- Job: keep the front ball bearing of a robot joint's rotor in its housing, with no axial play.
- Bearing: outer ring Ø52, its face solid from Ø47.8 outward, standing 0.15 mm out of the housing's seat. Cage and inner ring, inside Ø47, turn and must not be touched.
- Housing: recess Ø69 round the bearing; four M3 threads on Ø60, 90° apart.
- A rotor collar, Ø64.5, turns 6 mm behind the bearing's face; screw heads must clear it.
- Load: up to 500 N along the axis, from the gear.
- Dry space beside the motor winding, warm. 500 a year.

A flat ring is enough, so it is laser cut from 2 mm S235, tumbled and zinc plated.

The bore is 48.5 mm. It covers the outer ring's face from there to 52 mm and stays clear of the cage. The outside is 68 mm, which drops into the recess with 0.5 mm all round and leaves 2.3 mm of metal outside the four 3.4 mm holes.

The bearing stands 0.15 mm proud, so the plate meets the ring before the housing, and the screws pull it down like a shallow dish. The clamp force therefore lands on the bearing.

With 3 mm cap heads on a 2 mm plate, the stack is 5 mm high and passes the collar with 1 mm to spare. As a rough beam between screws, 500 N gives 125 × 47 / 12 = 490 N mm on 4.2 mm³, about 116 MPa against a yield of 235. The dishing adds to that.

CAD program (build123d, mm):

```python
"""Bearing retainer."""

import math
from build123d import *

CLEARANCE = {2.5: 2.9, 3: 3.4, 4: 4.5, 5: 5.5, 6: 6.6}
HUB_LIP_D = 48.5
RETAINER_D = 68
RETAINER_T = 2
RETAINER_PCD = 60
RETAINER_M = 3
RETAINER_N = 4


def polar(radius, angle):
    return radius * math.cos(math.radians(angle)), radius * math.sin(math.radians(angle))


def circle_of(pcd, count, start=0):
    return [polar(pcd / 2, start + k * 360 / count) for k in range(count)]


RETAINER_SCREWS_AT = circle_of(RETAINER_PCD, RETAINER_N)

with BuildPart() as plate:
    with BuildSketch():
        Circle(RETAINER_D / 2)
        Circle(HUB_LIP_D / 2, mode=Mode.SUBTRACT)
        with Locations(*RETAINER_SCREWS_AT):
            Circle(CLEARANCE[RETAINER_M] / 2, mode=Mode.SUBTRACT)
    extrude(amount=RETAINER_T)

result = plate.part
```
